A rubber seal closes each side of a ball bearing and needs a stiff core, which is this part; 24,000 are used a year. Take the plane of the balls as datum. The core rests against a ledge in the outer ring at 14 mm, which runs from 139.5 to 145 mm in diameter, and rubber must fit round its rim inside the 145 mm. The inner ring, 109.4 mm across, turns inside it, and a flexible lip has to bridge the gap. The ball cage comes up to 13.2 mm at a diameter of 125 mm. On the outer side, under 0.8 mm of rubber, a turning disc passes at 18.8 mm. Greasing can push outward with 0.5 bar.

The pressure acts on the ring with 0.05 × π/4 × (142² − 116²) = 263 N. A flat thin ring would dish under that, so I press a rib into it instead of using thicker strip.

The ring is 0.76 mm DC01, phosphated and coated with a bonding agent so that the rubber bonds. Its 142 mm rim overlaps the ledge by 1.25 mm and leaves 1.5 mm outside for rubber. The 116 mm bore leaves 3.3 mm for a lip that can bend.

The rib is 2 mm deep with a flat of about 2 mm on top, centred on 128 mm. It rises outward, away from the cage. With its rubber it reaches 17.6 mm, which keeps 1.2 mm from the turning disc. The bends have inside radii of at least 1.5 mm, two thicknesses, so the strip does not crack.

The model, in OpenSCAD:

```openscad
// Seal carrier.

$fn = 360;

SEAL_Z = 14;
CARRIER_T = 0.76;
CARRIER_ID = 116;
CARRIER_OD = 142;
// a ring rib keeps the carrier from dishing under grease pressure
RIB_D = 128;
RIB_W = 4;
RIB_H = 2;
RIB_BEND = 2.3;
BEND_STEPS = 8;

thickness = CARRIER_T;

// Points of an arc about c, from angle a to angle b.
function bend(c, r, a, b) =
    [for (i = [0 : BEND_STEPS])
        let (t = a + (b - a) * i / BEND_STEPS)
        c + r * [cos(t), sin(t)]];

// The carrier's section line, from its bore to its rim, with its bends;
// lift moves it square to itself, away from the side of the balls.
function rib_line(lift = 0) =
    let (
        low = SEAL_Z,
        high = SEAL_Z + RIB_H,
        inner = (RIB_D - RIB_W) / 2,
        outer = (RIB_D + RIB_W) / 2,
        run = RIB_BEND * tan(45 / 2)  // from a corner to the start of its bend
    )
    concat(
        [[CARRIER_ID / 2, low + lift]],
        bend([inner - RIB_H - run, low + RIB_BEND], RIB_BEND - lift, -90, -45),
        bend([inner + run, high - RIB_BEND], RIB_BEND + lift, 135, 90),
        bend([outer - run, high - RIB_BEND], RIB_BEND + lift, 90, 45),
        bend([outer + RIB_H + run, low + RIB_BEND], RIB_BEND - lift, -135, -90),
        [[CARRIER_OD / 2, low + lift]]
    );

function reversed(points) = [for (i = [len(points) - 1 : -1 : 0]) points[i]];

module carrier() {
    rotate_extrude()
        polygon(concat(rib_line(), reversed(rib_line(thickness))));
}

carrier();
```
